At the rear of a small meter movement, a metal tag feeds current to a hairspring. The tag must be held firmly but insulated from the steel frame, with up to 3.5 V between them. That is this part's job.

Origin on the swing axis; x points away from the frame's body, y toward the tag. The part lies on the flat outer face of an arm 4.4 mm wide, which comes in along negative x and ends in a 6.8 mm round at the origin. A brass seat with a 3.5 mm land and a 5.6 mm head clamps it there and is made for 0.8 mm of material. The arm also has an M1.6 thread at x = -5.3, for a screw with a 3 mm head.

The tag takes one 1.2 mm rivet at (-0.3, 5.4), whose far head is 2.1 mm across. Its finger, 2 mm wide, folds down past this part at x = 4, between y = 1 and 3. It must not swing about the rivet. We need 400 a year.

I cut this flat from 0.8 mm phenolic laminate by laser: it insulates, stands up to riveting, and needs nothing but an outline and holes.

A 3.7 mm hole fits over the seat's land, inside a rounded end of 3.2 mm radius. One clamp could let the plate turn, so a 1.7 mm hole at x = -5.3 takes the small screw. The plate runs on to x = -7.5, which leaves 0.7 mm beyond that screw's head.

The plate rises to y = 8 to carry the tag. At (-0.3, 5.4) the rivet's far head hangs free beside the arm, about 1 mm from its rounded end, so it cannot short to the frame.

A single rivet leaves the tag free to rotate. Two horns, each 1.1 mm wide, therefore reach out to x = 4.7 on either side of the finger, with a 2.1 mm slot between them. They hold its position where the spring is soldered.

The model, in OpenSCAD:

```openscad
// Terminal plate.

$fn = 96;

clamped_t = 0.8;  // the thickness that the seat is made for
fix_x = 5.3;
clamped_hole_d = 3.7;
plate_r = 3.2;
plate_top = 8;
plate_in = 7.5;
plate_foot = 2.2;
plate_corner_r = 2.5;
plate_horn_w = 1.1;  // two horns keep the tag's finger from turning about the rivet
plate_horn_x = 4.7;
plate_horn_r = 0.4;
finger_play = 0.1;
fix_hole_d = 1.7;
rivet_at = [-0.3, 5.4];
rivet_hole_d = 1.3;
tag_bend_r = 0.4;
tag_x = 4;  // inner face of its finger, 0.7 clear of the arm
tag_low = 1;
tag_finger_w = 2;

eps = 0.01;

module plate_body() {
    hull() {
        polygon([[plate_r, 0], [-plate_in, 0], [-plate_in, -plate_foot], [0, -plate_foot]]);
        for (x = [-plate_in + plate_corner_r, plate_r - plate_corner_r])
            translate([x, plate_top - plate_corner_r]) circle(plate_corner_r);
    }
    circle(plate_r);
}

module horns() {
    slot_w = tag_finger_w + finger_play;
    slot_depth = plate_horn_x - tag_x + tag_bend_r;
    width = slot_w + 2 * plate_horn_w;

    translate([plate_horn_x, tag_low + tag_finger_w / 2])
        difference() {
            translate([-plate_r, -width / 2])
                offset(r = plate_horn_r) offset(delta = -plate_horn_r)
                    square([plate_r, width]);
            translate([-slot_depth, -slot_w / 2])
                square([slot_depth + eps, slot_w]);
        }
}

module plate_outline() {
    difference() {
        union() {
            plate_body();
            horns();
        }
        circle(d = clamped_hole_d);
        translate([-fix_x, 0]) circle(d = fix_hole_d);
        translate(rivet_at) circle(d = rivet_hole_d);
    }
}

linear_extrude(height = clamped_t) plate_outline();
```
